The outer end of a drone's left wing needs a cap that carries a navigation lamp. It is fixed to a flat end rib whose section is 212 mm long and 13% thick with a flat underside, covered by 1 mm skins. Datum is the hinge line, 153 mm behind the nose and 7.9 mm above the rib's underside, on the rib's outer face. A 3 mm hinge rod sticks out 62 mm along that line. The cap must stop the rod from sliding out, yet let a technician drive it back towards the wing root to free a control surface. The lamp has a stem of 8 × 10 mm, a dome 6.5 mm high and a 2 mm cable from the wing, and it faces outward. Cap and lamp may reach 90 mm from the rib. Knocks in handling are the main load, outdoors. Twenty are made each year.

One hollow, doubly curved piece with a lamp seat, at 20 a year, suits nylon powder printing in PA12. The material is tough enough for knocks against a trailer door.

The cap is glued to the rib, starts flush with the skins and shrinks to 54% of the chord over 74 mm. With the lamp it reaches 80.5 mm. Walls are 2 mm, thinning to about 1.5 mm at the nose where it sweeps back, and a wide opening in the root lets the powder out.

The 2 mm wall alone is too narrow to glue. Of its rim, 1 mm lies on the skins' edges and barely 1 mm on the rib, so a knock of 300 N up or down at the lamp pulls the glue at almost 5 MPa. That is more than a butt joint on nylon can be trusted with, and a lost cap frees the hinge rod. So the root has a flange that reaches 4 mm further inward and triples the glued width nearly all round. As the added width lies nearer the middle of the section, the pull falls to a little under half, just over 2 MPa, which epoxy holds on sanded nylon. The flange is 4 mm thick, because a thinner one bends and leaves the load on the rim. A 10 mm hole keeps it 3.5 mm clear of the hinge rod, so that no squeezed-out glue locks the rod in.

The hollow is 62 mm deep, so its end wall stands just beyond the hinge rod and keeps it in. A 2 mm hole through that wall, on the hinge line, takes a pin that pushes the rod out towards the root.

The last 12 mm are solid. An 8.2 mm hole there, 42 mm ahead of the hinge line, holds the lamp's 10 mm stem in glue and opens into the hollow for the cable.

The part in build123d (millimetres):

```python
"""Left wing tip."""

import math
from functools import cache
from build123d import *

SKIN = 1
PRINT_WALL = 1.6
GLUE = 0.1
TIP_CHORD = 212
WING_TOP = ((0, 3.5), (0.3, 4.5), (1.25, 5.7), (2.5, 6.8), (5, 8.3), (10, 10.3), (20, 12.4), (30, 13), (40, 12.7), (50, 11.7), (60, 10.2), (70, 8.1))
WING_BOTTOM = ((0, 3.5), (0.3, 2.7), (1.25, 2), (2.5, 1.5), (5, 0.9), (10, 0.35), (18, 0.05), (26, 0))
WING_HINGE = 72  # per cent of the chord
WING_WEDGE = math.atan2(WING_TOP[-1][1], 100 - WING_TOP[-1][0]) / 2  # half the trailing edge's angle
WING_FOIL = (WING_TOP, WING_BOTTOM, WING_HINGE, (100 - WING_HINGE) * math.tan(WING_WEDGE))
TIP_LIGHT = (42, 3)
TIP_ROWS = ((0, 100), (24, 95), (45, 86), (60, 75), (69, 64), (74, 54))  # along the cap, per cent of its root
TIP_ROOM, PUSH_HOLE = 62, 2  # hollow length of the cap; a pin through its end pushes the hinge rod out at the root
ROOT_FLANGE = (4, 6, 140)  # glued to the rib: its thickness, its width with the wall, and the front end of its opening
ROD_ROOM = 10  # hole in the flange that keeps squeezed-out glue off the hinge rod
NY = (0, -1, 0)


def handed(part, side):
    if side > 0:
        return part
    with BuildPart() as right:
        add(part)
        mirror(about=Plane.XZ, mode=Mode.REPLACE)
    return right.part


def rod(d, start, way, length):
    return Solid.make_cylinder(d / 2, length, Plane(Vector(start), z_dir=way))


def lines(points):
    return [Edge.make_line(a, b) for a, b in zip(points, points[1:])]


def curve(points):
    return Edge.make_spline([Vector(p) for p in points], parameters=list(range(len(points))))


@cache
def flank_normals(table):
    way = math.copysign(1, table[1][1] - table[0][1])
    edge = Edge.make_spline([Vector(p) for p in table], tangents=[Vector(0, way), (Vector(100, 0) - Vector(table[-1])).normalized()], scale=False)
    return [(p, Vector(-t.Y, t.X) * way) for k in range(25) for u in [k / 24 * (0.15 + 0.85 * k / 24)] for p, t in [(edge.position_at(u), edge.tangent_at(u))]]


def flank(foil, upper, chord, out=0, past=0):
    """One flank as (x, z) points from the hinge line, nose first, out beyond the skin's inside; the last point is the trailing edge, or past it."""
    samples = flank_normals(foil[0 if upper else 1])
    points = [((foil[2] - p.X) * chord / 100 - out * n.X, (p.Y - foil[3]) * chord / 100 + out * n.Y) for p, n in [*samples, (Vector(100, 0), samples[-1][1])]]
    last, edge = Vector(points[-2]), Vector(points[-1])
    edge += (edge - last).normalized() * past
    return [*points[:-1], (edge.X, edge.Y)]


def foil_wire(foil, chord, out, lay):
    """A whole section; lay turns (x, z) into a point. Inside the skin, the flanks stop just short of where they would meet."""
    top, bottom = ([lay(*p) for p in flank(foil, upper, chord, out, min(out, 0) * 12)] for upper in (True, False))
    return Wire([curve(top[:-1]), curve(bottom[:-1]), *lines([top[-2], top[-1], bottom[-1], bottom[-2]])])


def foil_body(foil, sections, out, ruled=True):
    return Solid.make_loft([foil_wire(foil, chord, out, lambda x, z: Vector(x, y, z)) for y, chord in sections], ruled)


LIGHT_STEM = (8, 10)


def root_opening():
    """The flange's inner edge, back to the hinge line; it stops short of the nose, where the inset flanks would cross."""
    _, width, front = ROOT_FLANGE
    top, bottom = ([p for p in flank(WING_FOIL, upper, TIP_CHORD, SKIN - width, (WING_HINGE - 100) * TIP_CHORD / 100) if p[0] < front] for upper in (True, False))
    return [*top, *bottom[::-1]]


@cache
def make_wing_tip(side):
    if side < 0:
        return handed(make_wing_tip(1), side)
    sections, end = [(y, TIP_CHORD * share / 100) for y, share in TIP_ROWS], TIP_ROWS[-1][0]
    with BuildPart() as tip:
        add(foil_body(WING_FOIL, sections, SKIN, False))
        add(foil_body(WING_FOIL, [(-1, TIP_CHORD), *sections[1:3], (TIP_ROOM, sections[3][1] * 0.96)], SKIN - PRINT_WALL - 0.4, False), mode=Mode.SUBTRACT)
        with BuildSketch(Plane.XZ):
            add(Face(foil_wire(WING_FOIL, TIP_CHORD, -0.5, Vector)))  # the flange; its outer edge lies within the wall
            Polygon(*root_opening(), align=None, mode=Mode.SUBTRACT)
            Circle(ROD_ROOM / 2, mode=Mode.SUBTRACT)
        extrude(amount=-ROOT_FLANGE[0])
        add([rod(LIGHT_STEM[0] + 2 * GLUE, (TIP_LIGHT[0], end + 1, TIP_LIGHT[1]), NY, 20), rod(PUSH_HOLE, (0, end + 1, 0), NY, 20)], mode=Mode.SUBTRACT)
    return tip.part


result = make_wing_tip(1)
```
